This part carries a robot's drive wheel and takes its torque from a gearhead. Distances run outward from the gearhead's mounting face. The gearhead's centring boss ends at 3 mm; its 10 mm shaft ends at 32, with a round-ended key 3 mm wide and 20 long that stands 1.2 mm proud. Two 6804 bearings (bore 20, inner ring 23.8 outside) sit at 8 to 15 and 34 to 41 mm in a housing that ends at 41, with a loose spacer between their inner rings. The wheel hub's web starts at 48 mm, with a 20 mm bore and four M5 clearance holes on a 33 mm circle. A 6 mm access hole at 24 mm lets a set screw in. Peak torque is 3 N m. The tyre, 127 mm across and centred at 38 mm, carries up to 540 N, and 90 N sideways at the floor. Yearly need: 800.

The gearhead's shaft should give torque only, so the axle is hollow and the shaft slides into a 10 mm bore. The keyway runs right through, so that it can be broached. At 3 N m the key sees 3 / 0.005 = 600 N on 17 x 1.2 mm of flat side, or 29 MPa. The tyre's middle lies within the outer bearing, so it is mainly the side load that bends the axle: 90 x 63.5 = 5.7 N m, under 15 MPa.

I turn it from C45. The bearing seats are 20.01 mm, and between them the axle is relieved to 19.6 so that only the seats are tight. A 23 mm shoulder meets the outer bearing's inner ring and clears its outer one; a circlip groove closes the other end. The 44 x 6 mm flange clears the housing by 1 mm and has four M5 threads. A 19.9 mm pilot centres the hub. An M4 thread at 24 mm takes the set screw, which stops the shaft from fretting.

CAD program (CadQuery, mm):

```python
"""Axle. Hollow: the gearhead's keyed shaft slides in and gives torque only; a set screw keeps it from fretting."""

import math

import cadquery as cq

SHAFT_D = 10
KEY_WIDE = 3
KEYWAY_TO = 6.4
BEARING_BORE = 20
BEARING_WIDE = 7
BEARINGS_AT = (8, 34)
HOUSING_END = BEARINGS_AT[1] + BEARING_WIDE
AXLE_SEAT = BEARING_BORE + 0.01
AXLE_START, AXLE_GROOVE, AXLE_SHOULDER_D, AXLE_FLANGE_D, AXLE_PILOT = 4.5, (19, 1.3), 23, 44, 4  # DIN 471 groove
SET_SCREW_AT = 24
AXLE_PILOT_D = BEARING_BORE - 0.1
BETWEEN_BEARINGS = (BEARINGS_AT[0] + BEARING_WIDE, BEARINGS_AT[1])
AXLE_RELIEF, AXLE_RELIEF_D, AXLE_RAMP = (BETWEEN_BEARINGS[0] + 1.5, BETWEEN_BEARINGS[1] - 1.5), 19.6, 1
AXLE_FLANGE = (HOUSING_END + 1, HOUSING_END + 7)
WHEEL_SCREWS = [(16.5 * math.cos(math.radians(a)), 16.5 * math.sin(math.radians(a))) for a in (45, 135, 225, 315)]


def turned(*profile):
    """A solid of revolution about z, from its radii and heights."""
    return cq.Workplane("XZ").polyline(profile).close().revolve(360, (0, 0, 0), (0, 1, 0))


AXLE_END, CLIP_AT = AXLE_FLANGE[1] + AXLE_PILOT, BEARINGS_AT[0] - 0.1

r, bore, groove = AXLE_SEAT / 2, SHAFT_D / 2, CLIP_AT - AXLE_GROOVE[1]
(low, high), waist = AXLE_RELIEF, AXLE_RELIEF_D / 2
step, rim, pilot = AXLE_SHOULDER_D / 2, AXLE_FLANGE_D / 2, AXLE_PILOT_D / 2

body = turned((bore, AXLE_START + 0.5), (bore + 0.5, AXLE_START), (r - 0.5, AXLE_START), (r, AXLE_START + 0.5), (r, groove), (AXLE_GROOVE[0] / 2, groove),
              (AXLE_GROOVE[0] / 2, CLIP_AT), (r, CLIP_AT), (r, low), (waist, low + AXLE_RAMP), (waist, high - AXLE_RAMP), (r, high),
              (r, HOUSING_END), (step, HOUSING_END), (step, AXLE_FLANGE[0]), (rim, AXLE_FLANGE[0]),
              (rim, AXLE_FLANGE[1] - 0.5), (rim - 0.5, AXLE_FLANGE[1]), (pilot, AXLE_FLANGE[1]), (pilot, AXLE_END - 0.5), (pilot - 0.5, AXLE_END), (bore, AXLE_END))

keyway = cq.Workplane("XY").box(KEYWAY_TO, KEY_WIDE, AXLE_END, centered=(False, True, False))
wheel_screws = cq.Workplane("XY").pushPoints(WHEEL_SCREWS).circle(2.5).extrude(AXLE_END)
set_screw = cq.Workplane("YZ", origin=(0, 0, SET_SCREW_AT)).circle(2).extrude(-BEARING_BORE)

result = body.cut(keyway).cut(wheel_screws).cut(set_screw)
```
